Three spring jaws take 600 V from busway bars and must stand insulated in the steel back wall, 1.5 mm thick, of a starter. Datum: the middle jaw's centre, measured along and across the bars. The jaws sit at (0, 0), (-48, 20) and (48, -20). Each is 16 mm along and 20.2 mm across at its widest, is put in from inside the box, and is held by an M4 screw 17 mm further along. The wall has a window for each jaw, 39 mm along by 29 across, centred 6 mm further along than the jaw, and four M4 studs at (86, ±32) and (-74, ±32). The bars begin 26 mm outside the wall. Plugging on pushes each jaw inward with up to about 100 N. Indoors, warm from current; 1,500 a year.

The part must insulate, stay stiff when warm and hold threads under load. A glass-filled polyester thermoset, BMC, does that, and compression moulding suits 1,500 a year.

A plate of 82 x 176 x 4 mm lies against the inside of the wall on its four studs. From it three towers, 28 x 38 mm, pass through the windows. They end 27 mm from the plate's underside and 4.5 mm short of the bars, so the wall's steel edge is hidden from each jaw by the full tower. Neighbouring towers stand 10 mm apart along the bars.

Each tower has a pocket of 21.5 x 16.6 mm right through, which leaves the jaw's leaves free to spread. The pocket lies off centre, because the solid end holds a press-in M4 insert in a moulded hole 8.5 mm deep. Plugging force pulls on that insert.

The underside is flat and forms the parting face. Towers and pockets have 0.75 degrees of draft.

CAD program (CadQuery, mm):

```python
"""Jaw insulator. Origin at the middle jaw's centre, on the plate's underside; x runs across the bars, y along them, z out through the wall."""

from math import radians, tan
import cadquery as cq

DRAFT, PIN_DRAFT, FLOOR = 0.75, 0.55, 4
M4_CLEAR = 4.5
INSERT_L = 7
INSERT_HOLE = 5.3
JAWS = [(20 * i, -48 * i) for i in (1, 0, -1)]
JAW_W = 16
JAW_REACH = 17
JAW_TOWER, JAW_TOWER_Y, JAW_TOWER_H = (28, 38), 6, 27
JAW_STUDS = [(x, y + JAW_TOWER_Y) for x in (-32, 32) for y in (-80, 80)]


def shifted(points, by):
    return [(x + by[0], y + by[1]) for x, y in points]


UP, DOWN = cq.Vector(0, 0, 1), cq.Vector(0, 0, -1)


def cored(d, depth, places, direction=DOWN):
    """Moulded holes from each place, down unless told otherwise, of diameter d at half their depth."""
    flare = depth / 2 * tan(radians(PIN_DRAFT))
    pin = cq.Solid.makeCone(d / 2 + flare, d / 2 - flare, depth, cq.Vector(0, 0, 0), direction)
    return cq.Workplane("XY").pushPoints(places).eachpoint(lambda loc: pin.moved(loc))


def block(size, places, top, draft=DRAFT):
    """Drafted ribs and pads, or pockets that open toward the top."""
    inset = 2 * top * tan(radians(draft))
    rib = (
        cq.Workplane("XY")
        .rect(*size)
        .workplane(offset=top)
        .rect(size[0] - inset, size[1] - inset)
        .loft(ruled=True)
        .val()
    )
    return cq.Workplane("XY").pushPoints(places).eachpoint(lambda loc: rib.moved(loc))


insulator = (
    block((82, 176), [(0, JAW_TOWER_Y)], FLOOR)
    .union(block(JAW_TOWER, shifted(JAWS, (0, JAW_TOWER_Y)), JAW_TOWER_H))
    .cut(block((21.5, JAW_W + 0.6), JAWS, JAW_TOWER_H, draft=-DRAFT))
    .cut(cored(INSERT_HOLE, INSERT_L + 1.5, shifted(JAWS, (0, JAW_REACH)), UP))
    .cut(cored(M4_CLEAR, FLOOR, [(*at, FLOOR) for at in JAW_STUDS]))
)

result = insulator
```
